- Supports the barrel of a syringe that lies between two level plates and swings an excavator arm.
- Datum: the lower plate's top face, below the barrel's axis.
- Barrel: 13.7 mm outside, axis level, 11.2 mm up. This piece stands square to it.
- The upper plate's underside is 18.2 mm up. Both plates are 3 mm thick and 27 mm wide here, each with two slots 3.9 x 2.9 mm centred 9 mm either side of the axis, lengthwise across it.
- The barrel is laid in from above, and must come out again once the upper plate is off.
- The rod's offset thrust presses the barrel sideways with up to 9 N.
- 5,000 a year; water may drip on it.

Because the barrel goes in from above, its seat is a U open at the top rather than a hole. It is 14 mm wide, which leaves 0.15 mm around the barrel, and its round bottom carries the barrel at the right height. Below it 4.2 mm of wood remain.

The wall is 25 mm wide, 1 mm inside the plates at each side, so each leg beside the seat is 5.5 mm. The sideways 9 N presses on a leg that is held at both ends.

Two 4 mm tabs stand at the top and two at the bottom. The slots are 0.1 mm tighter than the tabs. The lower plate is glued on as well; the upper one stays dry and pulls off to free the syringe. The whole piece is one outline, laser-cut from 3 mm plywood.

The part in build123d (millimetres):

```python
"""Holder wall, drawn flat: x across the barrel from below its axis, y up from the lower plate's top face, z along the barrel."""

from build123d import *

T = 3
LEAD_IN = 0.5  # on the tabs' corners
NUT_PLAY = 0.2  # left under the lock nuts of the slew cylinder's two pivots
NUT_H = 4
WASHER_T = 0.5
RIB_T = 1
TABLE_Z = 2 * T
TABLE_TOP = TABLE_Z + T
CRADLE_IN = 7
HOLDER_REAR_W = 27
HOLDER_TAB, HOLDER_TAB_Y = 4, 9
SLEW_Z = TABLE_TOP + NUT_H + WASHER_T + NUT_PLAY + T + RIB_T / 2
HOLDER_H = SLEW_Z + CRADLE_IN - 2 * T


def tenon(length, width):
    """A tab, or two opposite ones, with their corners eased."""
    with BuildSketch(mode=Mode.PRIVATE) as tab:
        Rectangle(length, width)
        chamfer(tab.vertices(), LEAD_IN)
    return tab.sketch


with BuildPart() as wall:
    with BuildSketch():
        with Locations((0, HOLDER_H / 2)):
            Rectangle(HOLDER_REAR_W - 2, HOLDER_H)
            with GridLocations(2 * HOLDER_TAB_Y, 0, 2, 1):
                add(tenon(HOLDER_TAB, HOLDER_H + 2 * T))
        SlotCenterPoint((0, HOLDER_H), (0, HOLDER_H - CRADLE_IN), 2 * CRADLE_IN, mode=Mode.SUBTRACT)  # the barrel's seat
    extrude(amount=T)

result = wall.part
```
